- Sliding seal between the two telescoping suction tubes of a bottle-top dispenser. If it leaks, the pump draws air from the bottle's headspace.
- It sits on the lower end of the inner tube: FEP, Ø6 outside, Ø4.8 bore.
- The outer tube, also FEP, has a Ø6.2 bore. It is pushed on over the seal and then slides along it by up to 115 mm when the user sets the depth.
- It should stay where it is set; moving it may take an estimated 45 N, which also pulls on the seal's joint with the inner tube.
- The passage must be no narrower than the Ø2.8 one above it.
- Wetted by reagent: acids, alkalis, solvents. Autoclaved at 121 °C.
- 20,000 a year.

The inner tube is 0.2 mm smaller than the bore it slides in, so something at its end has to fill the gap and grip. I mould a bead of FEP directly onto the tube; being the same material, it resists the same reagents and bonds to the tube's end.

The crest is Ø6.4, an interference of 0.2 mm in the Ø6.2 bore. It is only 0.6 mm wide, so that seal and friction stay on a narrow band. Both sides slope away from it, which lets the outer tube start over the bead and slide either way.

A root, Ø4.8 and 4 mm long, fills the tube's bore. Its surface is π·4.8·4 = 60 mm², so a pull of 45 N loads the joint with about 0.75 MPa.

The passage is Ø3 at the root and opens to Ø3.8 at the free end, so the core pulls out and the flow is not throttled. The gate is on the end face, which keeps its mark off the seal. The mould has to part at the greatest diameter, so its line lies on the crest's edge, which touches the bore. It runs round the seal and not across it, so it opens no path for a leak, but any flash must be trimmed flush, or it holds the bore off the crest.

CAD program (FreeCAD, mm):

```python
"""Tube bead. It seals and slides in the extension tube, which is pushed on over it.

Drawn upside down: z = 0 is the inner tube's lower end, and z runs downward in use.
"""

import FreeCAD as App
import Part
from FreeCAD import Vector

SEAL = 0.2  # on the diameter, for the filling tubes, which seal by their fit alone
FILL_D = 6
FILL_BORE = 4.8
FILL_SLIDE = 6.2
BEAD_D, BEAD_L, BEAD_CREST, BEAD_ROOT, BEAD_BORE, BEAD_MOUTH = FILL_SLIDE + SEAL, 3.2, (1.4, 2), 4, 3, 3.8


def turned(*corners):
    """A solid round z from (radius, z) corners."""
    points = [Vector(r, 0, z) for r, z in corners]
    outline = Part.Face(Part.makePolygon(points + points[:1]))
    return outline.revolve(Vector(0, 0, 0), Vector(0, 0, 1), 360)


crest = [(BEAD_D / 2, z) for z in BEAD_CREST]
bead = turned((BEAD_BORE / 2, -BEAD_ROOT), (FILL_BORE / 2, -BEAD_ROOT), (FILL_BORE / 2, 0), (FILL_D / 2, 0), *crest,
              (FILL_D / 2 - 0.1, BEAD_L), (BEAD_MOUTH / 2, BEAD_L))

result = bead
Part.show(result)
```
